Two legs curve up and over a treadmill to hold a walker's harness. When he falls sideways, the rope pulls the arch over and the legs try to lean like the sides of a loose picture frame. Design the cross-piece that stops this. There are two in each arch, 120 a year: one between the legs, 2 m above the floor, and one near the top between the beams that continue them.

Both places give you the same interface: parallel flat steel faces, 640 apart, each 80 deep with corner radii of 8. The arch is a weldment.

The rope's sideways pull is 2.65 kN. I estimate that it bends the lower cross-piece with 0.9 kN m at each end, in the plane of the legs; the upper one gets less. The pieces are in full view.

The load is bending at the ends, so the section has to be stiff and its welds long. A square tube 40 x 40 x 3 fits on the legs' flat faces with room for a weld all round.

Its section modulus is about 4,760 mm³, so 0.9 kN m gives 190 MPa, a little over half the yield of S355. A 2 wall would raise that to about 260, which I don't want beside a weld in a part that catches people. The upper piece is loaded less, but takes the same tube, so that there is one length to saw.

Both ends are cut square at 640. There are no holes, and the welds close the tube. It is powder coated with the arch.

CAD program (OpenSCAD, mm):

```openscad
// Rung.

$fn = 96;

leg = [80, 40, 6, 8];
leg_y = 340;
leg_in = leg_y - leg[1] / 2;
rung = [40, 40, 3, 5];

module rounded_rectangle(w, h, r) {
    offset(r) square([w - 2 * r, h - 2 * r], center = true);
}

module section(tube) {
    w = tube[0];
    h = tube[1];
    wall = tube[2];
    r = tube[3];
    difference() {
        rounded_rectangle(w, h, r);
        rounded_rectangle(w - 2 * wall, h - 2 * wall, r - wall);
    }
}

// A length of stock along x from 0.
module sawn(tube, length) {
    rotate([90, 0, 90]) linear_extrude(length) section(tube);
}

sawn(rung, 2 * leg_in);
```
